At the bottom of a vibratory channel, water and fines must leave while the media stay in. Design the strainer for this drain. An operator takes it out daily to clear it, from above, with only a screwdriver or hook.

Datum: the upper face of the drain's steel coupling.
- Coupling: 44 mm bore for 12 mm down, then a 49 mm recess. A hose elbow ends 27 mm below the datum.
- Pocket in the urethane lining above: 70 mm across, with one flat 30.5 mm from its centre, at the side that faces along the channel.
- Channel surface: a trough of 127 mm radius, its lowest line 18.9 mm above the datum, curving round an axis 364 mm away.

The strainer must lie flush with that surface. Media start at 8 mm and rub on it constantly; the bowl shakes at 1,238 cycles a minute. Drainage is up to 2 litres a minute of soapy water. First fit needs 40 a year.

Media wear this part like the lining, and it has to snap in. Polyurethane of 90 Shore A does both: it resists rubbing and is springy. It is cast, with pins for the holes.

Nineteen holes of 4 mm hold back 8 mm media. Their 239 mm² pass 2 litres a minute at 33,300 / 239 = 140 mm/s. A hollow 10 mm deep underneath shortens the holes to about 9 mm.

The head is 69.6 mm across, 0.2 mm a side free in its pocket. Its top follows the trough, so its edges across the channel are 4.9 mm higher than the middle. Fitted a quarter turn wrong, they would stand proud; a flat on the rim prevents that.

Six legs, 18 mm long and 3.3 mm thick, are parted by 3 mm slits so that they can bend. Barbs catch 0.8 mm a side under the coupling's land. Their 60° faces let go when the head is prised up, by a notch 4 mm deep that runs 10 mm in under the rim.

The model, in OpenSCAD:

```openscad
// Strainer. Follows the channel's floor, and snaps in on springy legs; z = 0 on the coupling

$fn = 96;
eps = 0.01;

PLATE_5_16 = 7.94;
PLATE_5_8 = 15.88;
WALL_R = 533.4;
WALL_T = PLATE_5_16;
WALL_IN = WALL_R - WALL_T;
DECK_Z = 630;
DECK_T = PLATE_5_8;
DECK_TOP = DECK_Z + DECK_T;
COLUMN_R = 202.5;
TROUGH_R = (WALL_IN + COLUMN_R) / 2;
FLOOR_R = 162;
TROUGH_Z = DECK_TOP + FLOOR_R;
CHANNEL_R = 127;
DRAIN_BORE = 44;
DRAIN_Z1 = 662;
STRAINER_D = 70;
DRAIN_LAND = 12;
STRAINER_BORE = 37;
STRAINER_SPIGOT_L = 18;
STRAINER_BARB = 0.8;
STRAINER_PLAY = 0.2;
STRAINER_HOLE = 4;
STRAINER_PITCH = 7;
STRAINER_FLAT = 30.5;
STRAINER_RAMP = 60;
STRAINER_SLIT = 3;
STRAINER_LEGS = 6;
STRAINER_NOTCH = [4, 12, 3];  // the notch: deep, wide, high under the rim

bore = STRAINER_BORE / 2;
spigot = DRAIN_BORE / 2 - STRAINER_PLAY;
barb = DRAIN_BORE / 2 + STRAINER_BARB;
rim = STRAINER_D / 2 - STRAINER_PLAY;
slope = tan(STRAINER_RAMP);
deep = STRAINER_NOTCH[0];
wide = STRAINER_NOTCH[1];
high = STRAINER_NOTCH[2];
root = STRAINER_PLAY / slope - DRAIN_LAND;
crest = -STRAINER_BARB / slope - DRAIN_LAND;

// The strainer's place in the lining, less the play; the flat toward -x lets it in one way only.
module strainer_pocket(play) {
    linear_extrude(CHANNEL_R / 4)
        difference() {
            circle(STRAINER_D / 2 - play);
            translate([play - STRAINER_FLAT - STRAINER_D, -STRAINER_D / 2])
                square(STRAINER_D);
        }
}

// The barbed spigot, slit into springy legs.
module legs() {
    difference() {
        rotate_extrude()
            polygon([
                [0, eps],
                [0, -STRAINER_SPIGOT_L],
                [spigot - 1, -STRAINER_SPIGOT_L],
                [barb, crest - 1],
                [barb, crest],
                [spigot, root],
                [spigot, eps]
            ]);
        for (i = [0 : STRAINER_LEGS - 1])
            rotate([0, 0, i * 360 / STRAINER_LEGS])
                translate([bore / 2, -STRAINER_SLIT / 2, -STRAINER_SPIGOT_L - eps])
                    cube([bore, STRAINER_SLIT, STRAINER_SPIGOT_L + 3 * eps]);
    }
}

// The stretch of the ring-shaped channel that passes over the strainer.
module trough(angle = 12) {
    translate([0, TROUGH_R, TROUGH_Z - DRAIN_Z1])
        rotate([0, 0, -90 - angle / 2])
            rotate_extrude(angle = angle, $fn = 720)
                translate([TROUGH_R, 0])
                    intersection() {
                        circle(CHANNEL_R);
                        square([STRAINER_D + 2, 2 * CHANNEL_R + 2], center = true);
                    }
}

module hole() {
    cylinder(r = STRAINER_HOLE / 2, h = CHANNEL_R / 4);
}

difference() {
    union() {
        strainer_pocket(STRAINER_PLAY);
        legs();
    }

    translate([0, 0, -STRAINER_SPIGOT_L - eps])
        cylinder(r = bore, h = STRAINER_SPIGOT_L + 10 + eps);

    // a screwdriver or hook goes down the notch and under the rim
    translate([rim - deep, -wide / 2, -eps])
        cube([2 * deep, wide, CHANNEL_R]);
    translate([rim - 2.5 * deep, -wide / 2, -eps])
        cube([5 * deep, wide, high + eps]);

    trough();

    hole();
    for (ring = [1, 2])
        for (i = [0 : 6 * ring - 1])
            rotate([0, 0, i * 60 / ring])
                translate([STRAINER_PITCH * ring, 0, 0])
                    hole();
}
```
